- Covers the front and right side of a band saw's blade between upper guide and head, and travels with the guide post.
- Datum: the blade's plane, the post's front face and the guide's lower tip.
- Post: 25 mm square, with M6 threads in its right face 18 mm back, 68 and 92 mm up.
- Blade: 43 to 59 mm ahead of the post. A left half covers the other side, its front edge 1 mm left of the blade's plane.
- Guide: 57 mm high up to 49 mm ahead, 41 mm high up to 54 mm, and 32 mm high up to 60 mm.
- In mid-position the head's underside is 185 mm up, with a 50 mm wide opening. The post's housing begins 240 mm up; a bracket on it stands 10 mm ahead of the post.
- Travel: 158 mm down, 138 mm up. The guard must stop the upward travel at the housing.
- Chips, mist and knocks; 400 a year.

No blade may show between guard and head at any height of the post. The guard therefore ends 377 mm above the guide's tip. With the post right down it still reaches 377 - 158 - 185 = 34 mm into the head.

It is 2 mm DC01, laser cut, bent once and powder coated red as a warning. The front flange is 13.5 mm wide and ends 1 mm short of the blade's plane, which leaves a 2 mm gap to the left half.

The side lies flat on the post. Above the fixing tab it ends 24 mm ahead of the post: 19 mm past the back of the widest blade, and 14 mm clear of the bracket.

The tab reaches back over the post and has two 6.6 mm holes. Its upper edge is 102 mm up, so it meets the housing after exactly 138 mm and no separate stop is needed.

The lower edge rises in steps, at 32, 44 and 60 mm, to follow the guide's outline.

The model, in CadQuery:

```python
"""Right blade guard, in mid-position.

x runs back from the frame's front, y to the left from the blade's plane, z up from the floor.
The post's front face is at x = 101 and the guide's lower tip at z = 1140.
"""

import cadquery as cq

CLEAR = {3: 3.4, 4: 4.5, 5: 5.5, 6: 6.6, 8: 9, 10: 11, 12: 13, 16: 17}
POST = 25
POST_X = 101
POST_UP = 138
HOUSING_Z = 1380
GUARD_X, GUARD_T, GUARD_Z, GUARD_TAB, GUARD_HOLES = 20, 2, (1172, 1517), (1200, HOUSING_Z - POST_UP), [(119, 1208), (119, 1232)]
GUARD_SIDE = POST / 2 + GUARD_T
GUARD_FLANK_X = 77

rear, (low, high) = POST_X + POST + 1, GUARD_TAB
bottom, top = GUARD_Z
middle = (bottom + top) / 2
inner_x, inner_y = GUARD_X + GUARD_T, -GUARD_SIDE + GUARD_T

# Sheet bent with an inside radius of its thickness
sheet = (
    cq.Workplane("XY", origin=(0, 0, bottom))
    .polyline([
        (GUARD_X, -1),
        (GUARD_X, -GUARD_SIDE),
        (rear, -GUARD_SIDE),
        (rear, inner_y),
        (inner_x, inner_y),
        (inner_x, -1),
    ])
    .close()
    .extrude(top - bottom)
    .edges(cq.selectors.NearestToPointSelector((GUARD_X, -GUARD_SIDE, middle)))
    .fillet(2 * GUARD_T)
    .edges(cq.selectors.NearestToPointSelector((inner_x, inner_y, middle)))
    .fillet(GUARD_T)
)

# Outline of the side as (x, z)
side = (
    cq.Workplane("XZ", origin=(0, -GUARD_SIDE, 0))
    .polyline([
        (0, bottom),
        (40, bottom),
        (40, 1184),
        (50, 1184),
        (50, low),
        (rear, low),
        (rear, high),
        (GUARD_FLANK_X, high),
        (GUARD_FLANK_X, top),
        (0, top),
    ])
    .close()
    .extrude(-GUARD_SIDE)
)

holes = (
    cq.Workplane("XZ", origin=(0, -GUARD_SIDE, 0))
    .pushPoints(GUARD_HOLES)
    .circle(CLEAR[6] / 2)
    .extrude(-GUARD_T)
)

result = sheet.intersect(side).cut(holes)
```
